- Purpose: protect the video transmitter that hangs lowest on a small quadcopter, and give the craft something to land on.
- Datum: the centre of the transmitter, at the bottom of its cooling ribs.
- Transmitter: 33.5 mm square, 13 mm high, corner radius 4.4. The ribs cover 17 x 19 mm in the middle and stand 1 mm below the case. At the corners, over 7.1 x 7.1 mm each, the underside steps up to 2.7 mm, with M2 threads on a 25.5 mm square opening downward.
- It gets hot: the ribs need free air, also on the ground.
- Sockets lie in the sides, within 10.1 mm of each side's middle and from 7.8 mm up.
- Four propellers, one opposite each side: axes 42.4 mm from the centre, blade radius 24 mm, blades between 7 and 11 mm up.
- Load: 12 N on one corner in a bad landing, on hard floors.
- 1,000 a year.

Hard landings and a finished case ask for something soft and tough, so the cradle is moulded in TPU. Walls of 1.1 mm with 1° of draft fit round the transmitter with 0.1 mm of play.

The blades come within 18.4 mm of the centre. A full-height wall would leave them about 0.3 mm, too little for a soft part. Each side is therefore cut down to 6.5 mm over a 20 mm gap, which also opens the sockets. The gap's sides lean, so that the mould can part along the rim.

Four feet 2 mm high stand under the screw positions and keep the ribs off the floor. A 23 mm square window leaves the ribs open to the air. Under 12 N a foot sees 12 / 16.3 = 0.7 MPa.

Corner posts fill the step up to 2.7 mm. The M2 heads are sunk up through the feet, 2.2 mm above the floor, and clamp 1.2 mm of TPU.

The part in CadQuery (millimetres):

```python
"""Cradle."""

import cadquery as cq

STACK_PITCH, M2_HOLE = 25.5, 2.2  # 25.5 mm whoop board standard
FOOT_D, FOOT_H = 6.4, 2
VTX_W, VTX_H, VTX_R, VTX_SINK, VTX_STEP = 33.5, 13, 4.4, 1, 2.7
CRADLE_WALL, CRADLE_PLAY, CRADLE_RIM, CRADLE_GAP, CRADLE_WINDOW, CRADLE_SEAT = 1.1, 0.1, 6.5, 20, 23, 1.5
DRAFT = 1
M2 = (2, 0.4, 3.5, 1.3, 1.3)


def rounded_square(side, radius):
    return cq.Sketch().rect(side, side).vertices().fillet(radius)


def stack_points(z=0):
    return cq.Workplane("XY", origin=(0, 0, z)).rarray(STACK_PITCH, STACK_PITCH, 2, 2)


def cradle_skin():
    side = VTX_W + 2 * (CRADLE_PLAY + CRADLE_WALL)
    skin = (
        cq.Workplane("XY")
        .placeSketch(rounded_square(side, VTX_R + CRADLE_PLAY + CRADLE_WALL))
        .extrude(VTX_H, taper=-DRAFT)
        .faces("<Z")
        .edges()
        .fillet(1.2)
    )
    # landing feet, which keep the transmitter's ribs off the ground and let air under them
    foot = cq.Solid.makeCone(FOOT_D / 2 - 0.2, FOOT_D / 2, FOOT_H, pnt=cq.Vector(0, 0, -FOOT_H))
    return skin.union(stack_points().eachpoint(lambda loc: foot.moved(loc)))


def cradle_gaps():
    """The blades pass here, on all four sides."""
    gap = (
        cq.Workplane("XZ")
        .polyline([
            (-CRADLE_GAP / 2, CRADLE_RIM),
            (CRADLE_GAP / 2, CRADLE_RIM),
            (CRADLE_GAP / 2 + 0.6, VTX_H + 1),
            (-CRADLE_GAP / 2 - 0.6, VTX_H + 1),
        ])
        .close()
        .extrude(VTX_W, both=True)
        .faces("<Z")
        .edges("|Y")
        .fillet(1.5)
    )
    return [gap, gap.rotate((0, 0, 0), (0, 0, 1), 90)]


floor, seat, room = VTX_SINK, VTX_STEP, VTX_W + 2 * CRADLE_PLAY
pocket = (
    cq.Workplane("XY", origin=(0, 0, floor))
    .placeSketch(rounded_square(room, VTX_R + CRADLE_PLAY))
    .extrude(VTX_H, taper=-DRAFT)
)
window = cq.Workplane("XY").placeSketch(rounded_square(CRADLE_WINDOW, 4.5)).extrude(floor)  # cooling window

cradle = (
    cradle_skin()
    .cut(pocket)
    .union(stack_points().circle(2.9).extrude(seat))
    .cut(stack_points(CRADLE_SEAT).circle(M2[2] / 2 + 0.2).extrude(-(CRADLE_SEAT + FOOT_H)))
    .cut(stack_points(-FOOT_H).circle(M2_HOLE / 2).extrude(FOOT_H + VTX_H))
    .cut(window)
)
for gap in cradle_gaps():
    cradle = cradle.cut(gap)

result = cradle
```
